A model capstan hauls small chain on a horizontal wheel. A flat forked iron reaches into the wheel's groove and peels the chain out. This block carries the iron on the wooden base.

Sizes are from the wheel's axis and the top of the base, with the block on the -y side.
- The wheel has 59.5 mm radius and spans heights 8 to 32 mm.
- The iron is 3 mm thick, its top at 21.5 mm. Two strips, 9 mm wide and centred at x = ±22, run out to 88 mm radius.
- Inside 64.7 mm radius the iron widens into horns, which lead the chain past x = ±39. The block must stay clear of that path.
- Two 3 mm screws at x = ±22, y = -73 pass through the strips into the base.
- The chain can push the iron outward with 15 N.
- Indoor use, 25 a year.

The iron has to stay level in the groove and must not twist when the chain tugs at one horn. A block 18.5 mm high would carry it on top, with only the screws to resist twisting. I make the block 21.5 mm high and let the strips in flush, in two slots 3 mm deep and 9.2 mm wide, so that their sides hold the iron.

The inner face is an arc of 65 mm radius, 5.5 mm clear of the wheel and just behind the iron's heel. The outer face follows the strip ends at 88 mm. The block is 76 mm wide, so its ends stand 1 mm inside the chain's path.

A 15 N push about 20 mm above the base tips the block with 300 N mm. The screws stand 15 mm inside its outermost edge, so each holds about 10 N. Their 3.2 mm holes go straight through.

It is cherry, routed from planed stock and drilled in a jig. The slots run right across, so they have no inside corners to square.

The model, in CadQuery:

```python
"""Stripper block."""

from math import sqrt
import cadquery as cq

GLUE = 0.1  # play on each side of an iron strip in its slot; no glue is used here
CLEAR = {1.2: 1.4, 2: 2.2, 2.5: 2.7, 3: 3.2}  # clearance drills
BLOCK_W, BLOCK_H, BLOCK_R_IN, BLOCK_R_OUT = 76, 21.5, 65, 88
IRON_X = 22
IRON_W = 9
IRON_T = 3
IRON_SCREW_Y = -73

IRON_SCREWS = [(-IRON_X, IRON_SCREW_Y), (IRON_X, IRON_SCREW_Y)]


def front(r, x):
    """The point at x of a circle's front half."""
    return x, -sqrt(r**2 - x**2)


x = BLOCK_W / 2
block = (
    cq.Workplane("XY")
    .moveTo(*front(BLOCK_R_OUT, -x))
    .threePointArc((0, -BLOCK_R_OUT), front(BLOCK_R_OUT, x))
    .lineTo(*front(BLOCK_R_IN, x))
    .threePointArc((0, -BLOCK_R_IN), front(BLOCK_R_IN, -x))
    .close()
    .extrude(BLOCK_H)
)
block = (
    block.faces(">Z")
    .workplane(origin=(0, 0, BLOCK_H))
    .pushPoints(IRON_SCREWS)
    .hole(CLEAR[3])
)
block = (
    block.faces(">Z")
    .workplane(origin=(0, 0, BLOCK_H))
    .pushPoints([(-IRON_X, 0), (IRON_X, 0)])
    .rect(IRON_W + 2 * GLUE, 2 * BLOCK_R_OUT)
    .cutBlind(-IRON_T)
)

result = block
```
